One drive moves every joint of our robot hand, so we need 1,600 of its middle layer a year. Origin on the joint axis, x toward the tail, mm.

Covers close it at z = ±6.25, with M1.6 screws at (-4.5, ±7.2), M2 at (24.65, ±7.4) and 2 mm dowels at (9.5, -7.6) and (24.9, -4.2). The tail butts at x = 27. A cross-piece sweeps round the nose, 11.4 from the axis. Keep within y ±9.8: some covers and the thumb's housing reach round its sides, 19.7 apart.

Inside, a 4 mm shaft carries a wheel of radius 6.3, z 1.5 to 6.1. A wheel of radius 5.6 turns at (7.09, 2.87) from z = -0.8. Further arbors: (13.83, 3.28), radius 1.8, and (20.17, 1.46). Their 3 mm bushes, 2, 1.5 and 1.5 long, end flush at z = -1, -1 and 6.25.

The motor, 10 × 15 with a 4 mm boss, faces z = 3.4 at (16.65, -3.76) and loses 2.2 W. A 0.8 mm board lies flush below, with a 2.1 mm potentiometer, 11 mm wide, round the shaft and other parts of up to 1.5 mm; its outline is on its drawing.

Gear centres, motor and covers all take their place from this piece, and it must carry the motor's heat away. I mill it from 6061-T6. A casting would need the same bores machined afterwards.

The block is 35 × 19.6 × 12.5 mm. Its nose corners have a 5 mm radius: they then reach 10.7 mm from the axis and pass the cross-piece, where square corners would reach 12.7 and hit it.

Gears lie in a pocket from above and the board in one from below, with a 2.1 mm web between them round the shaft. The motor slides in from below. A 4.01 mm pilot centres its boss, and the 10.1 mm bore leaves a thin ring for bonding, which also conducts heat. The wall beside it is 1 mm toward the outside, but thins to 0.54 mm where the pocket round the arbor at (13.83, 3.28) passes it, so the finishing cuts there must be light. Dowel and screw holes run right through and serve both covers, with 5.2 mm of thread from each face.

CAD program (build123d, mm):

```python
"""Drive case."""

import math
from collections import namedtuple
from itertools import accumulate
from build123d import *

LONG_LINK = 54
Screw = namedtuple("Screw", "d pitch head key clear recess")
M1_6 = Screw(1.6, 0.35, 3, 1.5, 1.8, 3.3)
M2 = Screw(2, 0.4, 3.8, 1.5, 2.2, 4)
LEAD_IN = 0.3
REAM_ROOM = 0.7  # a blind reamed hole is so much deeper than what it holds
CASE_THREAD = 5.2
NOSE = 8
TAIL = LONG_LINK / 2
THICK = 19.6
NOSE_R, TAIL_R = 5, 1
SEAM = 6.25
FOOT = 4.7
SCREW_Y, SCREW_IN = 7.4, FOOT / 2
TAIL_SCREWS = [(TAIL - SCREW_IN, side * SCREW_Y) for side in (1, -1)]
NOSE_SCREWS = [(-4.5, side * 7.2) for side in (1, -1)]
DOWELS = [(9.5, -7.6), (24.9, -4.2)]
DOWEL_D = 2
Stage = namedtuple("Stage", "teeth leaves shift heading wheel pinion")
STAGES = [
    Stage(41, 10, 0.6, 22, (1.55, 6.05), (1.3, 6.05)),  # this pinion ends clear of the cover and the second wheel, over the arbors' whole end play
    Stage(36, 9, 0.45, 3.5, (-0.7, 1.3), (-0.9, 6.45)),
    Stage(36, 8, 0.65, -16, (6.45, 7.65), (6.35, 7.95)),
    Stage(35, 7, 0.5, -124, (7.95, 8.95), (7.85, 9.05)),
]
MODULE = 0.3
SPANS = [Vector(MODULE * (s.teeth + s.leaves) / 2, 0).rotate(Axis.Z, s.heading) for s in STAGES]
CENTRES = [(0, 0), *((v.X, v.Y) for v in accumulate(SPANS))]
OUTPUT, THIRD, SECOND, FIRST, MOTOR = CENTRES
GEAR_FLOOR, LOW_ROOF, HIGH_ROOF = -1, 7.8, 9.2
Bush = namedtuple("Bush", "piece bore length mouths")
BUSHES = [Bush("Large bush", 2, 2, (GEAR_FLOOR, LOW_ROOF)), Bush("Small bush", 1.5, 1.5, (GEAR_FLOOR, HIGH_ROOF)), Bush("Small bush", 1.5, 1.5, (SEAM, HIGH_ROOF))]
BUSH_D = 3
MOTOR_FACE = 3.4
MOTOR_BORE = 10.1
MOTOR_PILOT = 4.01
POT_BORE = 4
SHAFT_HOLE = POT_BORE + 0.4
BOARD_THICK = 0.8
BOARD_PLAY = 0.1
BOARD_LEDGE = 0.6
BOARD_ROOF = -3.1
CHIP_ROOF, ROOF_STEP = -3.8, 10.5  # the roof is lower beyond the potentiometer


def rounded(corners):
    """A polygon of (x, y, radius) corners."""
    with BuildSketch() as sketch:
        with BuildLine():
            Polyline([c[:2] for c in corners], close=True)
        make_face()
        for x, y, radius in corners:
            if radius:
                fillet(sketch.vertices().sort_by_distance((x, y, 0))[0], radius)
    return sketch.sketch


def oblong(x0, x1, y0, y1, r0=0, r1=None):
    """A rectangle whose corners have radius r0 at x0 and r1 at x1."""
    r1 = r0 if r1 is None else r1
    return rounded([(x0, y0, r0), (x1, y0, r1), (x1, y1, r1), (x0, y1, r0)])


def strip(x0, x1, r0=0, r1=0, wide=THICK):
    return oblong(x0, x1, -wide / 2, wide / 2, r0, r1)


def discs(*circles):
    with BuildSketch() as sketch:
        for centre, radius in circles:
            with Locations(centre):
                Circle(radius)
    return sketch.sketch


def joint_board_outline(grow=0):
    """Round at the nose, with a tongue beside the motor."""
    with BuildSketch() as sketch:
        Circle(7)
        add(rounded([(-1.2, -8.8, 2), (7.4, -8.8, 2), (7.4, -5.4, 1), (10.7, -5.4, 2), (10.7, 2.4, 2), (22, 2.4, 2), (22, 8.8, 2), (-1.2, 8.8, 2)]))
        if grow:
            offset(amount=grow)
    return sketch.sketch


def pad(sketch, z0, z1, plane=Plane.XY, mode=Mode.ADD):
    extrude(plane.offset(z0) * sketch, amount=z1 - z0, dir=plane.z_dir, mode=mode)


def pocket(sketch, z0, z1, plane=Plane.XY):
    pad(sketch, z0, z1, plane, Mode.SUBTRACT)


def holes(centres, d, mouth, end, lead_in=0, plane=Plane.XY):
    """Holes from z = mouth to z = end, with a chamfer at the mouth."""
    inward = plane.z_dir * math.copysign(1, end - mouth)
    with Locations([Plane(plane.from_local_coords((x, y, mouth)), z_dir=inward) for x, y in centres]):
        Cylinder(d / 2, abs(end - mouth), align=(Align.CENTER, Align.CENTER, Align.MIN), mode=Mode.SUBTRACT)
        if lead_in:
            Cone(d / 2 + lead_in, d / 2, lead_in, align=(Align.CENTER, Align.CENTER, Align.MIN), mode=Mode.SUBTRACT)


def bush_seats(side):
    """Centre, mouth and floor of the seats in the case (-1) or in the cover (1)."""
    return [(centre, bush.mouths[side > 0], bush.mouths[side > 0] + side * (bush.length + REAM_ROOM)) for centre, bush in zip(CENTRES[1:], BUSHES)]


with BuildPart() as case:
    pad(strip(-NOSE, TAIL, NOSE_R, TAIL_R), -SEAM, SEAM)
    pocket(discs((OUTPUT, 6.6), (THIRD, 5.85), (SECOND, 2)), GEAR_FLOOR, SEAM)
    pocket(joint_board_outline(BOARD_PLAY), -SEAM, BOARD_THICK + BOARD_PLAY - SEAM)
    pocket(joint_board_outline(-BOARD_LEDGE), -SEAM, CHIP_ROOF)
    pocket(joint_board_outline(-BOARD_LEDGE) & strip(-NOSE, ROOF_STEP), -SEAM, BOARD_ROOF)
    holes([MOTOR], MOTOR_BORE, -SEAM, MOTOR_FACE, LEAD_IN)
    holes([MOTOR], MOTOR_PILOT, SEAM, MOTOR_FACE)
    holes([OUTPUT], SHAFT_HOLE, GEAR_FLOOR, BOARD_ROOF, LEAD_IN)
    for centre, mouth, floor in bush_seats(-1):
        holes([centre], BUSH_D, mouth, floor, LEAD_IN)
    holes(DOWELS, DOWEL_D, SEAM, -SEAM, LEAD_IN)
    for centres, screw in ((TAIL_SCREWS, M2), (NOSE_SCREWS, M1_6)):
        holes(centres, screw.d - screw.pitch, SEAM, -SEAM)
        holes(centres, screw.d, SEAM, SEAM - CASE_THREAD)
        holes(centres, screw.d, -SEAM, CASE_THREAD - SEAM)

result = case.part
```
